The shaft joins a gear below to a propeller above, on a toy quadcopter's arm. It turns at 5,100 rpm, carries 0.51 N of lift, and sees 18 mN·m when the propeller is blocked. Heights are from the lower face of the lower bearing.
- Bronze bushes, 2.0 mm bore: 0 to 2.5 mm and 20.3 to 22.8 mm.
- Plastic gear hub, 1.92 mm bore: −3.3 to −0.35 mm, pressed on from below.
- Plastic collar, 1.88 mm bore: 22.85 to 25.85 mm, pressed on from above.
- Propeller, 2.0 mm bore: 25.85 to 39.1 mm, and nothing may stand above it. A 1.2 mm screw crosses at 37.0 mm. The bore has a flat 0.74 mm from the axis from 33.9 mm up, to line up the holes.
- Yearly need: 400,000.

One ground diameter of 1.96 mm serves every neighbour. It runs with 0.04 mm clearance in the bushes and presses into the gear by 0.04 mm and the collar by 0.08 mm. Stainless 420 can be hardened for the bushes and resists damp.

The blank is 42 mm long, from −3.3 to 38.7 mm, just below the propeller's top. At this volume a header cuts and points it. Drilling, hardening and grinding follow. The gear's end is knurled, though drawn plain.

A 1.25 mm hole takes the cross screw and leaves 0.35 mm of steel on each side. The hole's side walls end 0.7 mm from the axis at the flat and 0.75 mm from it at the round back. The blocked torque therefore loads the screw with a pair of forces of about 18 / 1.45 = 12 N. The flat, 0.7 mm from the axis, starts at 32.8 mm and lies square to the hole. Chamfers of 0.3 mm lead both ends in.

The model, in CadQuery:

```python
"""Rotor shaft. The solid's z = 0 is its lower end, 3.3 mm below the lower bearing's lower face.
SHAFT_Z, FLAT_Z and BLADE_Z count from a level 10.5 mm above that face, and CROSS_Z counts from BLADE_Z."""

import cadquery as cq

SHAFT_D = 1.96
SHAFT_L = 42
SHAFT_Z = -13.8
SHAFT_HOLE = 1.25
SHAFT_FLAT, FLAT_Z = 0.7, 22.3  # from the axis, and where it begins: it clocks the propeller to the cross hole
BLADE_Z = 22
CROSS_Z = 4.5

# Hardened and ground. Its foot is knurled for the gear, and drawn plain
shaft = cq.Workplane("XY").circle(SHAFT_D / 2).extrude(SHAFT_L).edges("%CIRCLE").chamfer(0.3)

cross_hole = (
    cq.Workplane("XZ", origin=(0, 0, BLADE_Z + CROSS_Z - SHAFT_Z))
    .circle(SHAFT_HOLE / 2)
    .extrude(SHAFT_D, both=True)
)
flat = (
    cq.Workplane("XY")
    .box(SHAFT_D, SHAFT_D, SHAFT_L, centered=(True, False, False))
    .translate((0, SHAFT_FLAT, FLAT_Z - SHAFT_Z))
)

result = shaft.cut(cross_hole).cut(flat)
```
